Job: a service door in the side of a drinks kiosk, which also carries two cooling fans. 120 a year, indoors.

Datum: the lower hinged corner of the opening, at the wall's outer face. The opening is 862 wide and 573 mm high; keep a 3 mm gap.

- Pivots: 17 mm along and 7 mm in, at top and bottom. Their weld-on sockets fill the corners from 6 to 28 mm along.
- Keeper: the shut door rests on it 20 mm in, at the free edge, 282 mm up.
- Lock: a standard 19 mm cam lock with 16 mm flats, 817 mm along and 282 up.
- Fans: 120 mm size, M4 holes on a 105 mm square, centred 185 mm along, at 146 and 412 mm up. Each weighs 0.3 kg with its guard.
- Welded inside near the top: a stay eye at 427 mm and a magnet bracket at 762.

A flat sheet this size would flap, so I fold all four edges into a shallow pan. The flanges are 20 mm deep, which also brings the free edge to rest on the keeper. With the 3 mm gap, the leaf is 856 x 567 mm.

The top and bottom flanges start 32 mm from the opening's hinged edge, because the pivot sockets need those corners.

DC01 of 1.5 mm folds and welds well, and the face weighs about 0.856 x 0.567 x 0.0015 x 7850 = 5.7 kg, less 0.25 kg for the fan openings. At 120 a year, laser and press brake need no special tool. The blank has two 116 mm fan openings 185 mm along, at 146 and 412 mm up, each with four 4.5 mm holes on a 105 mm square; in a plain face the fans could neither be fitted nor move air. The lock's hole has two flats, 16.2 mm apart, so the barrel cannot turn. The door is powder coated after its hinge sockets are welded on.

CAD program (FreeCAD, mm):

```python
"""Lower door."""

import math
import FreeCAD as App
import Part
from FreeCAD import Vector

SKIN = 1.5
FAN, FAN_HOLES, FAN_SCREW = 120, 105, 4.5  # a fan's size, the square of its M4 screws, and their holes
DOOR_GAP = 3
DOOR_DEEP = 20
LOCK_IN = 45
LOCK_D, LOCK_FLATS = 19, 16  # the double-D of a standard cam lock
LOWER_DOOR = dict(wide=862, high=573, lock=282, fans=((185, 412), (185, 146)))
UP = Vector(0, 0, 1)
DOWN = Vector(0, 0, -1)
LEFT = Vector(-1, 0, 0)
RIGHT = Vector(1, 0, 0)
BACK = Vector(0, 1, 0)


def fold(start, end, out, rise, high, t):
    """A flange along a sheet's edge, from start to end on its outer face; the inside radius is one thickness."""
    start, end = Vector(*start), Vector(*end)

    def at(x, y):
        return start + out * x + rise * y

    def bend(r):
        """The middle of the bend's arc of radius r."""
        return at(r * math.sqrt(0.5), 2 * t - r * math.sqrt(0.5))

    section = Part.Wire([
        Part.Arc(at(0, 0), bend(2 * t), at(2 * t, 2 * t)).toShape(),
        Part.LineSegment(at(2 * t, 2 * t), at(2 * t, high)).toShape(),
        Part.LineSegment(at(2 * t, high), at(t, high)).toShape(),
        Part.LineSegment(at(t, high), at(t, 2 * t)).toShape(),
        Part.Arc(at(t, 2 * t), bend(t), at(0, t)).toShape(),
        Part.LineSegment(at(0, t), at(0, 0)).toShape(),
    ])
    return Part.Face(section).extrude(end - start)


door = LOWER_DOOR
holes = []
for x, z in door["fans"]:  # an opening for the air, and four holes for the screws
    corners = [(x + a * FAN_HOLES / 2, z + b * FAN_HOLES / 2) for a in (-1, 1) for b in (-1, 1)]
    for (along, high), d in [((x, z), FAN - 4)] + [(corner, FAN_SCREW) for corner in corners]:
        holes.append(Part.makeCylinder(d / 2, SKIN + 0.5, Vector(along, 0, high), BACK))

edge = DOOR_GAP + 2 * SKIN
right, top = door["wide"] - edge, door["high"] - edge
skin = Part.makeBox(right - edge, SKIN, top - edge, Vector(edge, 0, edge))
flanges = []
for x, out in ((edge, LEFT), (right, RIGHT)):
    flanges.append(fold((x, 0, edge + 0.5), (x, 0, top - 0.5), out, BACK, DOOR_DEEP, SKIN))
for z, out in ((edge, DOWN), (top, UP)):
    flanges.append(fold((edge + 26, 0, z), (right - 0.5, 0, z), out, BACK, DOOR_DEEP, SKIN))
part = skin.multiFuse(flanges).removeSplitter()

x, z = door["wide"] - LOCK_IN, door["lock"]
lock = Part.makeCylinder(LOCK_D / 2 + 0.1, SKIN, Vector(x, 0, z), BACK)
flats = Part.makeBox(LOCK_FLATS + 0.2, SKIN, 2 * LOCK_D, Vector(x - LOCK_FLATS / 2 - 0.1, 0, z - LOCK_D))
part = part.cut(lock.common(flats))

result = part.cut(holes)
Part.show(result)
```
